Fifteen a year of this piece hang the bow end of a sewer craft's far float on the craft's side rail: it is lowered by hand onto a fixed stud, and should catch on the rail's top if the stud is ever lost. Measured from the float arm's centre, aft positive, and up from the arm's underside, the arm's end face is 50 mm wide and 40 high, with M4 threads at ±17, at heights 10 and 29; a 10 mm locking bolt comes through at 0, height 29; the stud stands at 70, height 29, with a neck 12 across and 4.4 long under an 18 head. The rail's face lies flat against the piece, its top is at 44, and the edge between them is rounded to a radius of 3; a deck begins at 93. A drogue pulls the float forward with 300 N, in sewage and grit.

The stud's neck leaves 4.4 mm, so I use 4 mm plate. It is 316 stainless, because the jaw rubs on the stud in grit. It is laser cut and folded once.

The jaw opens downward, so the float drops on. It is 12.8 mm wide on the 12 mm neck, and its mouth widens on both sides to find the stud in poor light.

A forward pull presses the jaw's aft finger against the stud. The finger is 14.6 mm wide, and at the worst contact 300 N x 6.6 mm acts on 142 mm³: 14 MPa.

The top is folded into a lip that reaches 19 mm over the rail, 1 mm above it. It carries nothing in normal use and catches the float if the stud goes. The four M4 holes are countersunk on the rail's side, so the plate lies flat there. The bolt's hole is 11 mm, and the plate ends at 91, short of the deck.

The part in build123d (millimetres):

```python
"""Far bow hook."""

import math
from functools import cache
from build123d import *

AFT = (1, 0, 0)
OUT = (0, 1, 0)
IN = (0, -1, 0)
UP = (0, 0, 1)
CLEAR = {3: 3.4, 4: 4.5, 5: 5.5, 6: 6.6, 8: 9, 10: 11, 12: 13}
FLOAT_H = 128
FLOAT_Z = 10
RAIL_H = 25
RAIL_Z = 169.5
RAIL_TOP = RAIL_Z + RAIL_H / 2
ARM_W = 50
ARM_H = 40
HOOK_T, HOOK_LIP, LIP_PLAY, JAW_PLAY, HOOK_HOLES = 4, 23, 1, 0.5, ((-17, 10), (17, 10), (-17, 29), (17, 29))
STUD_Z = 29
BOW_STUD = 70
STUD_NECK = 12
BOLT_HOLE = 11
ARM_Z = FLOAT_Z + FLOAT_H


def sin(degrees):
    return math.sin(math.radians(degrees))


def tan(degrees):
    return math.tan(math.radians(degrees))


def spot(x, y, z, way=UP, across=None):
    """A place whose z points out of a hole, or up a screw's head."""
    return Location(Plane((x, y, z), x_dir=across, z_dir=way))


def raised(places, by):
    return [place * Pos(0, 0, by) for place in places]


HOOK_SCREWS = [spot(x, -HOOK_T, z, IN) for x, z in HOOK_HOLES]


def line_through(points, closed=False):
    """Straights through corners (x, y, z); a fourth number rounds that corner."""
    where, edges, ends = [Vector(*p[:3]) for p in points], [], []
    for k, point in enumerate(points):
        here = where[k]
        if len(point) < 4:
            ends.append((here, None, here))
            continue
        back, on = (where[k - 1] - here).normalized(), (where[(k + 1) % len(where)] - here).normalized()
        half = back.get_angle(on) / 2
        reach = point[3] / tan(half)
        ends.append((here + back * reach, here + (back + on).normalized() * (point[3] / sin(half) - point[3]), here + on * reach))
    for k, (start, middle, end) in enumerate(ends):
        if middle is not None:
            edges.append(Edge.make_three_point_arc(start, middle, end))
        following = ends[(k + 1) % len(ends)][0]
        if (closed or k + 1 < len(ends)) and (following - end).length > 1e-6:
            edges.append(Edge.make_line(end, following))
    return Wire(edges)


def outline(*points):
    """A face in XY through corners (x, y); a third number rounds that corner."""
    face = Face(line_through([(p[0], p[1], 0, *p[2:]) for p in points], closed=True))
    return face if face.normal_at().Z > 0 else -face


def folded(thickness, *points):
    """The section of bent sheet along its middle line; a third number is that bend's inside radius."""
    where, left, right = [Vector(*p[:2]) for p in points], [], []
    ways = [(b - a).normalized() for a, b in zip(where, where[1:])]
    for point, here, before, after in zip(points, where, ways[:1] + ways, ways + ways[-1:]):
        middle = before + after
        aside = Vector(-middle.Y, middle.X) * (thickness / 2 / (1 + before.dot(after)))
        inner_left = before.cross(after).Z > 0
        for row, sign, inner in ((left, 1, inner_left), (right, -1, not inner_left)):
            corner = here + aside * sign
            row.append((corner.X, corner.Y, *[r + (0 if inner else thickness) for r in point[2:]]))
    return outline(*left, *reversed(right))


def prism(face, axis, start, end, mode=Mode.ADD):
    """Extrudes a face along an axis. Its coordinates are (y, z) along X, (x, z) along Y and (x, y) along Z."""
    plane, way = {"X": (Plane.YZ.offset(start), AFT), "Y": (Plane.XZ.offset(-start), OUT), "Z": (Plane.XY.offset(start), UP)}[axis]
    extrude(plane * face, amount=end - start, dir=way, mode=mode)


def peg(places, diameter, depth, above=0, mode=Mode.ADD):
    with Locations(*raised(places, above)):
        Cylinder(diameter / 2, depth + above, align=(Align.CENTER, Align.CENTER, Align.MAX), mode=mode)


def hole(places, diameter, depth, above=0):
    peg(places, diameter, depth, above, Mode.SUBTRACT)


def countersunk(places, size, depth):
    """For an ISO 10642 head."""
    hole(places, CLEAR[size], depth)
    with Locations(*places):
        Cone(size / 2, 1.12 * size, 0.62 * size, align=(Align.CENTER, Align.CENTER, Align.MAX), mode=Mode.SUBTRACT)


def hook_blank(lip_under, face):
    """A plate on the arm's root with a lip folded over the rail."""
    middle = lip_under + HOOK_T / 2
    prism(folded(HOOK_T, (-HOOK_T / 2, 0), (-HOOK_T / 2, middle, HOOK_T), (-HOOK_LIP, middle)), "X", -ARM_W, 2 * ARM_W)
    prism(face, "Y", -2 * HOOK_LIP, 1, Mode.INTERSECT)
    countersunk(HOOK_SCREWS, 4, HOOK_T)


@cache
def make_far_bow_hook():
    """Its jaw opens downward and is dropped onto the stud."""
    jaw, tip = STUD_NECK / 2 + 0.8 * JAW_PLAY, BOW_STUD + 21
    with BuildPart() as part:
        hook_blank(RAIL_TOP - ARM_Z + LIP_PLAY, outline(
            (-ARM_W / 2, 2), (ARM_W / 2, 2), (BOW_STUD - jaw, 20), (BOW_STUD - jaw, STUD_Z + STUD_NECK / 2, jaw), (BOW_STUD + jaw, STUD_Z + STUD_NECK / 2, jaw),
            (BOW_STUD + jaw, 22), (tip - 7, 11, 2), (tip, 11, 2), (tip, 2 * ARM_H), (-ARM_W / 2, 2 * ARM_H)))
        hole([spot(0, 0, STUD_Z, OUT)], BOLT_HOLE, HOOK_T)
    return part.part


result = make_far_bow_hook()
```
